On a miniature crank, the connecting rod runs some way ahead of the gear that drives it. The space between them must be filled round the crank pin, and the slender pin needs support. Take the gear's front face as zero and measure forward.

- Crank pin: 0.5 mm carbon rod, bonded into the gear
- Gear boss round the pin: 2.0 mm diameter, phenolic, flat
- Flange of the rod's bearing: 2.0 mm diameter, rear face at 1.65 mm; it turns against this part with 0.05 mm of end float
- Rod force: ±0.55 N across the pin, at 2.2 mm
- Rate: 35 turns a second, trace of oil
- Outside diameter: within the boss
- Required: 20 a year

The pin alone would bend at the gear face with 0.55 × 2.2 / 0.01227 = 99 MPa, so this piece should carry load as well as fill the space. I make it from phenolic, which bonds to both the gear and the pin.

It is a turned sleeve 1.6 mm long, which leaves the required 0.05 mm of float before the bearing flange. Glued on, it moves the pin's free bending point to its own front end. There the moment arm is only 0.6 mm, and the pin sees about 27 MPa.

The outside is 1.6 mm, leaving a 0.2 mm ledge of boss all round for a glue fillet. If the sleeve took the whole moment, its glued end would bear about 3 MPa. The bore is 0.55 mm for a thin film of glue. One outer edge is broken by 0.1 mm.

CAD program (build123d, mm):

```python
"""Crank spacer."""

from build123d import *

PLATE = 0.5
PLAY = 0.05  # running fits, glued seats and end float
PIN_D = 0.5
PIN_HOLE = PIN_D + PLAY
FLANGE_T = 0.3
HUB_D = 1.6
EDGE_BREAK = 0.1
GEAR_X = -3.25
SPAR_X, LEVER_GAP = -4.55, 0.2
LEVERS_FRONT = SPAR_X - LEVER_GAP / 2 - PLATE
CONROD_X = LEVERS_FRONT - PLAY - PLATE
BIG_END_REAR = CONROD_X + PLATE + FLANGE_T
SPACER_L = GEAR_X - BIG_END_REAR - PLAY


def barrel(d, length):
    return [(d / 2, 0), (d / 2, length - EDGE_BREAK), (d / 2 - EDGE_BREAK, length)]


SPACER_PROFILE = barrel(HUB_D, SPACER_L)
profile = SPACER_PROFILE
bore = PIN_HOLE
recess = None

with BuildPart() as part:
    with BuildSketch(Plane.XZ):
        Polygon((bore / 2, 0), *profile, (bore / 2, profile[-1][1]), align=None)
    revolve(axis=Axis.Z)
    if recess:
        with Locations((0, 0, profile[-1][1])):
            Hole(recess[0] / 2, recess[1])

result = part.part
```
